When the cord of a prosthetic finger goes slack, something has to straighten its outer joint. Four fingers make 240 of these a year.

1. It sits round a 3 mm hinge pin, in a slot 5 mm wide, with room out to 3.1 mm from the pin's axis on the side away from the legs.
2. It acts between the two finger segments. Each has a straight seat, 8 mm long, whose roof lies 2 mm from the pin's axis on the back of the finger. The two seats are in line when the finger is straight.
3. The joint bends by 90°.
4. Torque at straight: 3 to 5 N mm, enough to overcome the slack cord's friction. At 90°: no more than 15 N mm, as the motor works against it.
5. It is bent many times a day, near hands that sweat.

A torsion spring coiled round the pin uses the slot that is there. Stainless spring wire resists sweat.

With 0.5 mm wire, 8 turns and a mean diameter of 4.4 mm, the rate is about 0.09 N mm a degree. Wound up by 45° at straight it gives 4 N mm, and at 90° it gives 4 + 90 × 0.09 = 12 N mm, both inside the limits. Bending stress there is 32 × 12 / (π × 0.5³) = 980 MPa before the correction for curvature, which hard-drawn spring wire of this size can take. Fewer turns would make it stiffer and raise that figure.

The coil is 8 × 0.52 + 0.5 = 4.7 mm long, so it moves freely in the 5 mm slot. Its bore of 3.9 mm leaves room on the pin as the coil tightens. Two straight legs, 7 mm long, point opposite ways and lie in the two seats. The program draws the spring like this, already wound up. It must be made with its legs 180 - 45 = 135° apart when free, measured on the side away from the coil: made as drawn, it would give no torque at straight.

The part in CadQuery (millimetres):

```python
"""Mid return spring, about z, drawn as it sits in the straight finger: wound up by 45 degrees.
Free, its legs stand 135 degrees apart, on the side away from the coil."""

import cadquery as cq

SPRING_WIRE, SPRING_TURNS, SPRING_PITCH = 0.5, 8, 0.52
SPRINGS = {"Knuckle": (2.8, 9.5, 110), "Mid": (2.2, 7, 45)}  # coil radius, leg, preload angle: 7.7 N mm at straight and 0.07 a degree, 4.0 and 0.09
joint = "Mid"

(radius, leg, _), length = SPRINGS[joint], SPRING_TURNS * SPRING_PITCH
coil = cq.Wire.makeHelix(SPRING_PITCH, length, radius, center=cq.Vector(0, 0, -length / 2)).Edges()[0]
start, end = coil.startPoint(), coil.endPoint()
wire = cq.Wire.assembleEdges(
    [
        cq.Edge.makeLine(start - cq.Vector(0, leg, 0), start),
        coil,
        cq.Edge.makeLine(end, end + cq.Vector(0, leg, 0)),
    ]
)
spring = (
    cq.Workplane(cq.Plane(origin=start - cq.Vector(0, leg, 0), xDir=(1, 0, 0), normal=(0, 1, 0)))
    .circle(SPRING_WIRE / 2)
    .sweep(wire, transition="transformed")
)

result = spring
```
